When a cylinder is taken off a robot's gripper, its jaw is free to run off the end of its rail and lose the balls of its runner blocks; this part has to stop it. The guide beam is 60 mm square, with two M8 threads in its end, 32 mm apart on the upright centre line. On each side a rail 23 mm wide has its seat 28 mm from the beam's centre and stands 22 mm high. The runner's ends are 46 mm wide and begin 6 mm above the rail's seat. A jaw of up to 8 kg may arrive with 500 N. It must come off quickly, since jaws are fitted from this end. One for each gripper, 1,000 a year, in coolant mist.

The runner wraps round the rail, so a plate that reaches as far out as the rail's top already stands in its way. That makes the plate 2 × (28 + 22) = 100 mm wide. It overlaps the runner's flanks by 16 mm on each side, and one plate serves both rails. Its height is the beam's 60 mm, so nothing protrudes above or below.

The runner pushes the plate away from the beam, and the screws on the centre line hold it, 28 + 14 = 42 mm from the force. Between and beside their two holes 42 mm of the height is left. In 6 mm steel, 500 N then causes 500 × 42 / (42 × 6² / 6) = 83 N/mm², which leaves room for a harder knock.

I cut it from S235 by laser, with two 9 mm holes for the M8 screws and 6 mm corners, and powder coat it. It is a flat piece with no bends or threads, and two screws free the end of the beam.

CAD program (CadQuery, mm):

```python
"""Guide end plate. Keeps the runners on their rails while a cylinder is off."""

import cadquery as cq

CLEAR = {3: 3.4, 4: 4.5, 5: 5.5, 6: 6.6, 8: 9, 10: 11, 12: 13.5, 16: 17.5, 20: 22, 24: 25}
GUIDE_W = 60
END_PLATE_T = 6
RAIL_H = 22
RAIL_SUNK = 2


def grid(us, vs):
    return [(u, v) for u in us for v in vs]


RAIL_X = GUIDE_W / 2 - RAIL_SUNK
END_PLATE_HOLES = grid((0,), (-16, 16))

plate = (
    cq.Workplane("XY")
    .rect(2 * (RAIL_X + RAIL_H), GUIDE_W)
    .extrude(END_PLATE_T)
    .edges("|Z")
    .fillet(6)
    .faces(">Z")
    .workplane(origin=(0, 0, END_PLATE_T))
    .pushPoints(END_PLATE_HOLES)
    .hole(CLEAR[8])
)

result = plate
```
